Inside a hooded rotary fixture, a NEMA 23 motor drives the spindle above it through a 3:1 toothed belt, and this part holds the motor. Heights count from the fixture foot's top and x from the spindle's vertical plane. The spindle lies at 162.5, and the belt sets the motor 104.75 below it, with a few millimetres needed for tensioning; it pulls up to 91 N. The motor faces rearward, and the belt runs 11.3 mm behind its mounting face. Four posts with M4 threads end at x ±44, heights 23.5 and 106.5. The hood is 114 mm wide inside, with a screw each side at height 96, 5 mm behind the motor's mounting face. A home switch, with screws 17 mm apart, senses 4.5 to 12 mm above its foot and must catch a 3 mm pin sweeping a 38 mm radius round the spindle, also 5 mm behind that face. The motor's cable passes at x 46, height 42. One per machine, 300 machines a year.

The belt needs adjustment, so the motor moves and the plate stays put. Four 4.5 mm slots and the 38.2 mm pilot slot all give 3 mm up and down from the nominal centre at height 57.75. The pilot slot guides the motor straight, and the 22 mm pulley passes through it.

The plate is milled from 6061-T6, 10 mm thick. That leaves 1.3 mm to the belt, and it gives the edges enough metal for M3 threads. Those edges do three jobs. The sides, 114 mm apart, meet the hood and take its screws. The top, at height 118.5, carries the home switch, whose sensing gap then spans 123 to 130.5; the pin's end comes down to 124.5. The lower edge stops at height 2, clear of the foot.

Holes for the four posts are 4.5 mm, and a 14 mm hole passes the cable.

CAD program (FreeCAD, mm):

```python
"""A motor plate. Its slots let the motor drop to tighten the belt."""

import FreeCAD as App
import Part
from FreeCAD import Vector

NEMA_PITCH = 47.14
NEMA_PILOT = 38.1
NEMA_HOLES = [(a * NEMA_PITCH / 2, b * NEMA_PITCH / 2) for a in (-1, 1) for b in (-1, 1)]
PILOT_BORE = NEMA_PILOT + 0.1
SENSOR_PITCH = 17
UPRIGHT_W = 114
UPRIGHT_T = 15
A_Z = 162.5
TIES = [(s * 44, z) for s in (-1, 1) for z in (23.5, 106.5)]
TIE_L = 73
HOOD_GLAND = (46, 42)
A_PLATE_Y, A_PLATE_T, A_PLATE_TOP = UPRIGHT_T + TIE_L, 10, 118.5
HOOD_SCREWS = [(10, 23.5), (10, 102.5), (A_PLATE_Y + A_PLATE_T / 2, 96)]
A_SPAN = 104.75  # centres of the 333 mm belt
A_MOTOR_Z = A_Z - A_SPAN
CLEAR = {3: 3.4, 4: 4.5, 5: 5.5, 6: 6.6, 8: 9}


def drill(places, into, d, depth):
    """Plain, reamed or tapped holes; threads stand at their major diameter."""
    return [Part.makeCylinder(d / 2, depth, p, into) for p in places]


def slot(x, z, length, width):
    """An upright slot through the plate, centred on (x, z)."""
    r, h = width / 2, (length - width) / 2
    a, b = Vector(x + r, 0, z + h), Vector(x - r, 0, z + h)
    c, d = Vector(x - r, 0, z - h), Vector(x + r, 0, z - h)
    wire = Part.Wire([
        Part.Arc(a, Vector(x, 0, z + h + r), b).toShape(),
        Part.LineSegment(b, c).toShape(),
        Part.Arc(c, Vector(x, 0, z - h - r), d).toShape(),
        Part.LineSegment(d, a).toShape(),
    ])
    return Part.Face(wire).extrude(Vector(0, A_PLATE_T, 0))


def back(spots):
    return [Vector(x, A_PLATE_T, z) for x, z in spots]


plate = Part.makeBox(UPRIGHT_W, A_PLATE_T, A_PLATE_TOP - 2, Vector(-UPRIGHT_W / 2, 0, 2))
plate = plate.makeFillet(3, [e for e in plate.Edges if e.BoundBox.YLength > A_PLATE_T / 2])

cuts = [slot(0, A_MOTOR_Z, PILOT_BORE + 6, PILOT_BORE)]
cuts += [slot(x, A_MOTOR_Z + z, CLEAR[4] + 6, CLEAR[4]) for x, z in NEMA_HOLES]
cuts += drill(back(TIES), Vector(0, -1, 0), CLEAR[4], A_PLATE_T)
cuts += drill(back([HOOD_GLAND]), Vector(0, -1, 0), 14, A_PLATE_T)  # cable way
sensor_holes = [Vector(s * SENSOR_PITCH / 2, A_PLATE_T / 2, A_PLATE_TOP) for s in (-1, 1)]
cuts += drill(sensor_holes, Vector(0, 0, -1), 3, 8)
for s in (1, -1):
    cuts += drill([Vector(s * UPRIGHT_W / 2, A_PLATE_T / 2, HOOD_SCREWS[2][1])], Vector(-s, 0, 0), 3, 7.5)

result = plate.cut(cuts).removeSplitter()
Part.show(result)
```
